The drone's left wing panel has a 0.8 mm plastic upper skin that strains 0.06% per g at the root; it must hold at 4 g. Design its backing.

Datum: the panel's root, chord plane, main spar's line; sizes run out, aft, up. Chord is 330 at the root and 180 at 1,290 out, with the leading edge 144 and 32 ahead. The skin's inside crests at 8.4% of chord. End fittings reach to 29 and from 1,281.

Tubes, 6.5 up: 25 diameter to 480 out, then 20 to 840. A 12 tube runs from 630 to 1,170, 27 aft and 4.5 up. Two boom ribs with screw heads fill 154 to 200, from 97 ahead. Ribs 3 thick stand at 458, 640 and 820, from 19 ahead, and at 1,161, from 13 aft. From 460 to 1,160 a spar closes the panel 89 aft. A servo fills 522 to 566, 14 to 62 aft, to 11.5 up; its 3 mm lead comes from the root. The four screw posts of its frame, 6.6 across, stand at 514.5 and 572.5, 15 and 61 aft, to 4 up. The boom's seven leads, up to 4.4 thick, run from the root to the boom ribs, 85 to 24 ahead, to 9.2 up. The aileron's hinge wire, 2.5 thick, ends at 450, 103 aft and 4 up. The lower half is glued on. 100 a year.

At 4 g the skin sees 0.24% of compression. A flat 0.8 mm strip 27 mm wide buckles at 3.7 × (0.8/27)² = 0.32%, so webs at most 30 mm apart are enough. Beyond the rib at 820, where the moment is about a tenth of the root's, they stand up to 40 apart.

The core is one lattice of rigid foam, routed with 3 mm webs and a flat underside for the lower half. Its solid nose, 9.5 mm deep, backs the seam of the leading edge. Notches let the ribs pass, with one wide notch for both boom ribs and their screws, so the foam stays in one length from 34 to 1,280. Inboard of the aileron it reaches back to 90% of the chord.

Channels from the flat side take the tubes, 19.2 deep for the largest. The lead runs ahead of the spar in a 9.5 mm channel and crosses over it just past the end of the 25 mm tube, where the thinner tube leaves room. A 12.5 mm pocket clears the servo and all four posts of its frame. The two outer posts reach 575.8, so a pocket that ended at 574 would leave them 1.8 mm deep in the webs; this one ends at 577, 1.2 mm past them.

CAD program (build123d, mm):

```python
"""Left upper core. The origin lies at the panel's root, on the chord plane, 45 ahead of the main spar's line; y runs aft and z up.
The core is drawn out along +x and mirrored at the end, so the finished one lies at negative x."""

import math
from build123d import *

SEAM_X = 450
BOOM_X = 630
DIHEDRAL = 3
TAIL_RISE = 450
BOND = 0.18  # glue line between two half shells
GLUE = 0.15  # glue line between a skin and what lies in it
SLIP = 0.2  # play of tubes and tenons in cut holes
RIB = 3
THICK_PLY = 6
PANEL, ROOT_CHORD, TIP_CHORD = 1290, 330, 180
HINGE_Y, HINGE_Z, HINGE_SHARE = 148, 4, 0.75  # the aileron's hinge line runs straight along the span
UPPER, UPPER_CREST, LOWER, LOWER_CREST = 0.084, 0.33, 0.04, 0.25  # aerofoil, in shares of the chord
ROOT_GAP = 3  # from the seam to the panel's skin, filled by the root rib
SPAR_Y = 45
SPAR_Z = 6.5
SPAR_D = 25
SPAR_END = 480
OUTER_SPAR_D = 20
OUTER_SPAR = (400, 840)
TIP_SPAR_D = 12
TIP_SPAR = (630, 1170)
TIP_SPAR_AT = (72, 4.5)
AILERON = (460, 1160)
WING_RIBS = (640, 820)
BOOM_RIB_FRONT, WING_RIB_FRONT, TIP_RIB_FRONT = -52, 26, 58  # the cores' noses run on ahead of the ribs
CORE_START, CORE_WEB, CORE_PITCHES, CORE_R = 34, 3, (30, 45), 3.2  # the webs stand closer where the wing bends most
CORE_NOSE, CORE_LAP, CORE_TAILS, CORE_ROOM = 0.01, 8, {1: 0.9, -1: 0.8}, 2  # nose and tails in shares of the chord
AILERON_SERVO = 560
PLUG_DEPTH = 9  # of end fittings in a skin
PLUG_Y = -15
TONGUE_W = 30
TAIL_CHORD, TAIL_HALF, TAIL_CREST = 230, 11.5, 0.3
TAIL_SKIN = (36, 748)
TAIL_SPAR_Y = 58
TAIL_SPAR_D = 12
TAIL_SPAR = (28, 757)
TAIL_HINGE_Y, RUDDERVATOR = 161, (165, 725)
TAIL_RIBS, TAIL_RIB_FRONT = (300, 590), 44
TAIL_SERVO = 445
TAIL_WAY_Y = 132
COVE = 6
WIRE_PAST = 10
ROD = 75
SERVO = (15, 35.5, 32)
BAY_X = (-50, 17)
BAY_Y = (-20, 40)
TAIL_L = math.hypot(BOOM_X, TAIL_RISE)
BOOM_S = (BOOM_X - SEAM_X - ROOT_GAP) / math.cos(math.radians(DIHEDRAL))  # the boom's station in the panel


def wing_row(x):
    chord = ROOT_CHORD + (TIP_CHORD - ROOT_CHORD) * x / PANEL
    lead = HINGE_Y - HINGE_SHARE * chord
    return x, lead, lead + chord, UPPER * chord, lead + UPPER_CREST * chord, LOWER * chord, lead + LOWER_CREST * chord


def tail_row(x):
    return x, 0, TAIL_CHORD, TAIL_HALF, TAIL_CREST * TAIL_CHORD, TAIL_HALF, TAIL_CREST * TAIL_CHORD


def rise(row, y, side):
    """How far the skin's inside stands off the chord plane, above (side 1) or below (side -1)."""
    height, crest = row[3:5] if side > 0 else row[5:7]
    v, c = ((q - row[1]) / (row[2] - row[1]) for q in (y, crest))
    return BOND / 2 + (height * (v / c) ** 0.5 * ((1 - v) / (1 - c)) ** (0.5 * (1 - c) / c) if 0 < v < 1 else 0)


def spot(row, t, side):
    """From the leading edge (t = 0) to the trailing edge (t = 1), in steps that close up toward both."""
    y = row[1] + (row[2] - row[1]) * (1 - math.cos(3 * t)) / (1 - math.cos(3))
    return Vector(row[0], y, side * rise(row, y, side))


def skin_line(rows, u, side, wall, flat=True, count=28):
    """Points along a skin's inside and outside at one station, and the ways outward at its two rims."""
    def outward(t):
        span = (spot(rows(u + 1e-3), t, side) - spot(rows(u - 1e-3), t, side)).normalized()
        chord = Vector(0, 0, side * (1 - 2 * t)) if t in (0, 1) else spot(rows(u), t + 1e-4, side) - spot(rows(u), t - 1e-4, side)
        return span.cross(chord.normalized()).normalized() * side

    in_plane = lambda v: Vector(0, v.Y, v.Z) / (1 - v.normalized().X ** 2) if flat else v
    inside = [spot(rows(u), k / count, side) for k in range(count + 1)]
    aft = outward(1)
    ways = [*(outward(k / count) for k in range(count)), outward(1 - 0.1 / count) + aft * 0.4, aft / 0.8]  # the last two bevel the trailing edge
    return inside, [p + in_plane(w) * wall for p, w in zip([*inside, inside[-1]], ways)], (in_plane(ways[0]), in_plane(aft))


def curve(points):
    return Edge.make_spline([Vector(p) for p in points], parameters=list(range(len(points))))


def loop(*runs):
    """A closed outline: a curve through each run of points, and straight lines from run to run."""
    edges = []
    for run, following in zip(runs, [*runs[1:], runs[0]]):
        edges += [curve(run)] if len(run) > 2 else [Edge.make_line(*run)] if len(run) == 2 else []
        edges.append(Edge.make_line(run[-1], following[0]))
    return Wire(edges)


def about(middle, size):
    return middle - size / 2, middle + size / 2


WING = dict(rows=wing_row, ends=(0, PANEL), surface=AILERON, hinge=(HINGE_Y, HINGE_Z), lugs=WING_RIBS[1:], servo=AILERON_SERVO, wire_end=PANEL + 4,
            spar=(SPAR_Y, SPAR_D), core=(CORE_START, PANEL - PLUG_DEPTH - 1))
TAIL = dict(rows=tail_row, ends=TAIL_SKIN, surface=RUDDERVATOR, hinge=(TAIL_HINGE_Y, 0), lugs=TAIL_RIBS, servo=TAIL_SERVO, wire_end=round(TAIL_L - 1.6, 1),
            spar=(TAIL_SPAR_Y, TAIL_SPAR_D), core=(TAIL_SKIN[0] + PLUG_DEPTH + 1, RUDDERVATOR[1] - 1))
REAR_SPAR = COVE + 5  # from the hinge line to the rear spar's back


def servo_at(panel):
    """The middle of the servo's arm, on its axis."""
    return Vector(panel["servo"], panel["hinge"][0] - ROD, panel["hinge"][1])


def hinge_ribs(panel):
    return panel["surface"][0] - RIB / 2, panel["surface"][1] + RIB / 2


def rounded(*corners, radius=CORE_R):
    face = Face(Wire.make_polygon(corners))
    return face.fillet_2d(radius, face.vertices())


def field(xs, ys, radius=CORE_R):
    return rounded((xs[0], ys[0]), (xs[1], ys[0]), (xs[1], ys[1]), (xs[0], ys[1]), radius=radius)


def lanes(xs, webs, pitch, radius=CORE_R):
    """The windows of one bay between the given webs, each by its y at the bay's two ends, and between as many more as the pitch asks for."""
    def beside(fore, aft, share, s):
        ys = [a + (b - a) * share for a, b in zip(fore, aft)]
        return [(x, y + s * CORE_WEB / 2 * math.hypot(1, (ys[1] - ys[0]) / (xs[1] - xs[0]))) for x, y in zip(xs, ys)]

    faces = []
    for fore, aft in zip(webs, webs[1:]):
        count = math.ceil((aft[0] - fore[0]) / pitch)
        faces += [rounded(*beside(fore, aft, k / count, 1), *beside(fore, aft, (k + 1) / count, -1)[::-1], radius=radius) for k in range(count)]
    return faces


def chord_share(panel, x, share):
    row = panel["rows"](x)
    return row[1] + share * (row[2] - row[1])


def core_notches(panel):
    """The ends in x, and the front, of the room for each rib; one notch takes the two boom ribs and their screws."""
    if panel is TAIL:
        return [(about(x, RIB + 2 * CORE_ROOM), TAIL_RIB_FRONT - 2 * CORE_ROOM) for x in (hinge_ribs(TAIL)[0], *TAIL_RIBS)]
    ribs = [*((x, WING_RIB_FRONT) for x in (hinge_ribs(WING)[0], *WING_RIBS)), (hinge_ribs(WING)[1], TIP_RIB_FRONT)]
    return [(about(BOOM_S, TONGUE_W + 2 * THICK_PLY + 4 * CORE_ROOM), BOOM_RIB_FRONT - CORE_ROOM), *((about(x, RIB + 2 * CORE_ROOM), front - 2 * CORE_ROOM) for x, front in ribs)]


def core_back(panel):
    return panel["hinge"][0] - REAR_SPAR - RIB - 0.5


def core_outline(panel, side):
    """Inboard of the aileron, the wing's core reaches on toward the trailing edge."""
    (x0, x1), step, back = panel["core"], hinge_ribs(panel)[0], core_back(panel)
    tail = [(step, back), *((x, chord_share(panel, x, CORE_TAILS[side])) for x in (step, x0))] if panel is WING else [(x0, back)]
    with BuildSketch() as outline:
        Polygon(*((x, chord_share(panel, x, CORE_NOSE)) for x in (x0, x1)), (x1, back), *tail, align=None)
        for xs, front in core_notches(panel):
            add(field(xs, (front, ROOT_CHORD)), mode=Mode.SUBTRACT)
    return outline.face()


def core_windows(panel, side):
    """The lanes between the webs, bay by bay; the spar has one to itself."""
    edges = [panel["core"][0], *(x for xs, _ in core_notches(panel) for x in xs), panel["core"][1]]
    spar, back, faces = about(panel["spar"][0], panel["spar"][1] + 2 * SLIP + CORE_WEB), core_back(panel) - CORE_WEB / 2, []
    for start, end in zip(edges[::2], edges[1::2]):
        xs, pitch = (start + CORE_WEB, end - CORE_WEB), CORE_PITCHES[panel is TAIL or start > WING_RIBS[-1]]
        webs = [[chord_share(panel, x, CORE_NOSE) + CORE_LAP for x in xs], *([y, y] for y in (*spar * (start < panel["surface"][1]), back))]
        if panel is WING and end < AILERON[0]:
            webs.append([chord_share(panel, x, CORE_TAILS[side]) - CORE_WEB for x in xs])
        faces += lanes(xs, webs, pitch)
    if panel is TAIL or side < 0:
        servo = servo_at(panel)
        faces.append(field(*(about(middle + sum(ends) / 2, ends[1] - ends[0] + 10) for middle, ends in ((servo.X, BAY_X), (servo.Y, BAY_Y)))))
    return faces


AILERON_LEAD, LEAD_DEPTH = (18, 486), 9.5  # where the aileron's lead runs along the span, and where it crosses over the spar


def core_channels(panel, side):
    """(outline, depth) of what is sunk into the flat side for tubes, leads, servo and hinge wire."""
    def for_tube(xs, y, z, d):
        return field((max(xs[0], panel["core"][0]) - 4, min(xs[1], panel["core"][1]) + 4), about(y, d + 2 * SLIP)), side * z + d / 2 + SLIP

    if panel is TAIL:
        return [for_tube(TAIL_SPAR, TAIL_SPAR_Y, 0, TAIL_SPAR_D), for_tube((0, TAIL_RIBS[0] + 20), TAIL_WAY_Y, 0, 7),
                (field((TAIL_RIBS[0] + 10, TAIL_SERVO + BAY_X[0]), (TAIL_HINGE_Y - ROD, TAIL_WAY_Y + 4)), 3)]
    tubes = [for_tube((0, SPAR_END), SPAR_Y, SPAR_Z, SPAR_D), for_tube((SPAR_END - 4, OUTER_SPAR[1]), SPAR_Y, SPAR_Z, OUTER_SPAR_D), for_tube(TIP_SPAR, *TIP_SPAR_AT, TIP_SPAR_D)]
    if side < 0:
        return tubes
    (lane, crossing), servo = AILERON_LEAD, servo_at(WING)
    return [*tubes, (field((CORE_START - 4, BOOM_S + 60), (PLUG_Y - 29, lane + 7)), LEAD_DEPTH), (field((AILERON[0] - 20, crossing), about(lane, 10)), LEAD_DEPTH),
            (field((crossing - 18, crossing + 8), (lane - 5, servo.Y - 3)), SPAR_Z + OUTER_SPAR_D / 2 + 3.5),
            (field((crossing - 6, servo.X + BAY_X[1]), (servo.Y - 18, servo.Y + BAY_Y[1])), HINGE_Z + SERVO[0] / 2 + 1),  # also clears the screw posts of the servo's frame
            for_tube((AILERON[0] - WIRE_PAST, AILERON[0]), HINGE_Y, HINGE_Z, 7)]


def core_top(rows, x, side, count=28):
    """Points across a core's curved side, from the nose aft."""
    return skin_line(rows, x, side, -GLUE, count=count)[1][:round(0.9 * count) + 1]


def lattice(rows, stations, side, outline, openings, channels):
    tops = [core_top(rows, x, side) for x in stations]
    with BuildPart() as half:
        add(Solid.make_loft([loop(top, [(top[-1].X, top[-1].Y, side * BOND / 2)]) for top in tops]))
        extrude(outline, amount=60, dir=(0, 0, side), mode=Mode.INTERSECT)
        with BuildSketch(Plane.XY.offset(-side)):
            add(openings)
        extrude(amount=60, dir=(0, 0, side), mode=Mode.SUBTRACT)
        for face, depth in channels:
            extrude(face, amount=depth, dir=(0, 0, side), mode=Mode.SUBTRACT)
    return half.part


def core(panel, side):
    x0, x1 = panel["core"][0] - 5, panel["core"][1] + 5
    return lattice(panel["rows"], [x0 + (x1 - x0) * k / 4 for k in range(5)], side, core_outline(panel, side), core_windows(panel, side), core_channels(panel, side))


def make_right_upper_core():
    return core(WING, 1)


part = make_right_upper_core()

with BuildPart() as other:
    add(part)
    mirror(about=Plane.YZ, mode=Mode.REPLACE)

result = other.part
```
